The legs of our walking robot swing sideways on two axes, 234 mm apart, and at the front each axis ends in a ball bearing. This part holds both bearings and ties them to the pelvis core.

Measure from the midpoint between the axes, x sideways and z up. Each bearing is 17 × 35 × 10, pressed in from behind, flush with the rear mounting plane. The core meets that plane with a face 56 mm wide, from z = −32 to 35. It has M6 threads at x = ±24, z = −24 and 18, and two 5 mm dowels at x = ±24, z = −3, standing out 4.5 mm. Hip parts turn right behind the plane, so nothing may project backward.

In a hard stride one bearing is pushed up with 2.2 kN while the other is pushed down with as much. The front is in plain sight and gets bumped. 150 a year.

Opposed hip loads try to twist the plate on its core: 2 × 2.2 kN × 117 mm = 515 N m. If the screws' friction is ignored, each dowel takes 515 / 0.048 = 10.7 kN, or about 480 MPa over 5 × 4.5 mm. A 6061 plate would yield there, so I take 7075-T6, milled and anodised.

The plate is 7 mm thick and 58 high beside the core, where 2.2 kN at 67 mm gives under 40 MPa. The bearings need 10 mm of depth, so two shields rise 5 mm in front. Each seat ends at a 2 mm lip round a 31 mm hole.

Behind the shields I pocket the metal out to a 3 mm skin and leave a 45 mm boss round each bearing. The shields' edges are rounded by 4 mm, since they get bumped. The dowel holes are blind and the M6 heads are sunk 4 mm, so they stand out by 2 mm, less than the shields.

CAD program (CadQuery, mm):

```python
"""Pelvis front plate. Its two raised shields hold the front bearings of the hip cradles. The rear mounting plane is y = -59, and the front looks to -y."""

import math
import cadquery as cq

SNUG = 0.01  # a rolling bearing's seat is this much under its outer ring: N7
DOWEL_PLAY = 0.03  # a dowel is pressed into one part; its hole in the other is reamed this much over size
LEAD = 0.4  # lead-in chamfer
CLEAR = {2: 2.4, 2.5: 2.9, 3: 3.4, 4: 4.5, 5: 5.5, 6: 6.6, 8: 9}
CAP_HEAD = {2: 3.8, 2.5: 4.5, 3: 5.5, 4: 7, 5: 8.5, 6: 10, 8: 13}  # ISO 4762
HIP_X = 117
FRONT_PLATE, SHIELD_RISE, SHIELD_EDGE = (-66, -59), 5, 4
PELVIS_SCREWS = [(x, z) for x in (-24, 24) for z in (-24, 18)]
PELVIS_DOWEL, PELVIS_DOWELS = (5, 12, 4.5), [(-24, -3), (24, -3)]  # in each end of the core, for the hips' torque: diameter, length, how far it stands into the plate
HIP_BEARING = (17, 35, 10, 22.8)  # 6003


def outline(plane, *corners):
    """A polygon through (u, v) or (u, v, corner radius)."""
    points = [cq.Vector(*c[:2]) for c in corners]
    for k, (p, corner) in enumerate(zip(points, corners)):
        a, b = (points[k - 1] - p).normalized(), (points[(k + 1) % len(points)] - p).normalized()
        radius, half = corner[2] if len(corner) > 2 else 0, a.getAngle(b) / 2
        start, end = p + a * (radius / math.tan(half)), p + b * (radius / math.tan(half))
        plane = plane.lineTo(start.x, start.y) if k else plane.moveTo(start.x, start.y)
        if radius:
            middle = p + (a + b).normalized() * (radius / math.sin(half) - radius)
            plane = plane.threePointArc((middle.x, middle.y), (end.x, end.y))
    return plane.close()


front, back = FRONT_PLATE
front_plane = cq.Workplane("XZ", origin=(0, front, 0))
back_plane = cq.Workplane("XZ", origin=(0, back, 0))
hips = [(-HIP_X, 0), (HIP_X, 0)]

half = [(34, -40, 14), (50, -18, 10), (HIP_X, -18), (HIP_X, 40), (48, 40, 10), (34, 56, 10)]
shield = [(-38, -40, 18), (40, -40, 24), (58, 6, 50), (48, 54, 16), (-52, 54, 12), (-56, -6, 40)]

raised = (
    outline(cq.Workplane("XZ", origin=(HIP_X, back, 0)), *shield)
    .extrude(back - front + SHIELD_RISE)
    .faces("<Y")
    .edges()
    .fillet(SHIELD_EDGE)
)
part = (
    outline(cq.Workplane("XZ", origin=(0, back, 0)), *half, *((-c[0], *c[1:]) for c in half[::-1]))
    .extrude(back - front)
    .union(raised)
    .union(raised.mirror("YZ"))
)

# pockets in the back, around the bearing bosses
boss = cq.Workplane("XZ", origin=(0, back, 0)).circle(HIP_BEARING[1] / 2 + 5).extrude(back - front + 2)
pocket = (
    cq.Workplane("XZ", origin=(0, back, 0))
    .center(0, 7)
    .rect(84, 76)
    .extrude(back - front + 2)
    .edges("|Y")
    .fillet(14)
    .cut(boss)
)
for side in (-1, 1):
    part = part.cut(pocket.translate((side * HIP_X, 0, 0)))

# bearing seats, with a lead-in at the mouth
seat = (HIP_BEARING[1] - SNUG) / 2
part = (
    part.copyWorkplane(back_plane)
    .pushPoints(hips)
    .circle(seat)
    .cutBlind(HIP_BEARING[2])
    .faces(">Y")
    .edges("%CIRCLE")
    .filter(lambda e: abs(e.radius() - seat) < 1e-3)
    .chamfer(LEAD)
)
part = part.copyWorkplane(back_plane).pushPoints(hips).circle((HIP_BEARING[1] - 4) / 2).cutThruAll()

# screws from the front, dowels from the back
part = part.copyWorkplane(front_plane).pushPoints(PELVIS_SCREWS).cboreHole(CLEAR[6], CAP_HEAD[6] + 1, 4)
part = (
    part.copyWorkplane(back_plane)
    .pushPoints(PELVIS_DOWELS)
    .circle((PELVIS_DOWEL[0] + DOWEL_PLAY) / 2)
    .cutBlind(PELVIS_DOWEL[2] + 1)
)

result = part
```
